Batteries lie under the floor of a round rain well in a vehicle's roof, and a removable cover must close the opening above them; five a year. From the well's centre, the opening is 650 mm along x and 454 mm across, with 80 mm corners, and the well's wall stands at 428 mm radius. Frame rails run under the floor at 250 mm to each side. A rubber seal with 1.6 mm metal stops lies under the cover. Two rubber buffers of 50 mm diameter with M8 studs stand on the cover at x 150, 82 mm to each side, and screw into a steel bar directly beneath it. A stowed load of 264 kg rests on them, about twice that on bumps.

The buffers look like the hard part, but the steel bar lies right under them. Each presses at most 2.6 kN through the sheet, about 1.3 MPa, so the cover doesn't bend under the load. A flat 3 mm sheet of 5052-H32 is enough. It is laser-cut and light to lift out.

The size follows from the sealing edge. At 710 x 530 mm it overlaps the opening by 30 mm at the ends and 38 at the sides. Square corners would reach 443 mm from the centre and hit the well's wall; a 110 mm radius brings them in to 400.

Six M6 screws go down into the rails, at 250 mm pitch. The rails don't help at the ends, so four more screws hold the cover to the well's floor there. All ten pull it onto the seal's stops. Two 9 mm holes pass the buffers' studs, so the buffers have to come off first. These holes lie inside the seal's ring, and through a bare 0.5 mm gap round each stud rain would creep to the batteries. So a fresh bead of butyl sealant goes round each stud, under the buffer's 50 mm foot, each time the buffers go on. It stays soft, so they still unscrew.

The model, in CadQuery:

```python
"""Well cover. With the stowed load lifted and the buffers off it comes out, and the batteries after it."""

import cadquery as cq

SKIN = 3.04
T13 = 12.7
CLEAR = {3: 3.4, 4: 4.5, 5: 5.5, 6: 6.6, 8: 9, 10: 11, 12: 13.5, 16: 17.5, 20: 22}
OPENING_X = -390
RAIL_Y = 250
HEAD_X = -380
LEVER_X = 910
LEVER_L = 1150
FORK_GAP = 151
WELL_SCREWS, WELL_END_SCREWS = [(x, y) for x in (-250, 0, 250) for y in (-RAIL_Y, RAIL_Y)], [(x, y) for x in (-340, 340) for y in (-90, 90)]
WELL_COVER = (710, 2 * RAIL_Y + 30, 110)

WRIST_X = LEVER_X - LEVER_L - HEAD_X  # from the stowed load's axis forward to the buffers
PAD_X, PAD_Y = HEAD_X + WRIST_X, (FORK_GAP + T13) / 2
PAD_PLACES = [(PAD_X, -PAD_Y), (PAD_X, PAD_Y)]

length, width, corner = WELL_COVER

cover = (
    cq.Workplane("XY")
    .box(length, width, SKIN, centered=(True, True, False))
    .edges("|Z")
    .fillet(corner)
    .faces(">Z")
    .workplane(origin=(0, 0, 0))
    .pushPoints(WELL_SCREWS + WELL_END_SCREWS)
    .hole(CLEAR[6])
    .pushPoints([(x - OPENING_X, y) for x, y in PAD_PLACES])
    .hole(CLEAR[8])  # butyl sealant under the buffers' feet keeps rain out of these
)

result = cover
```
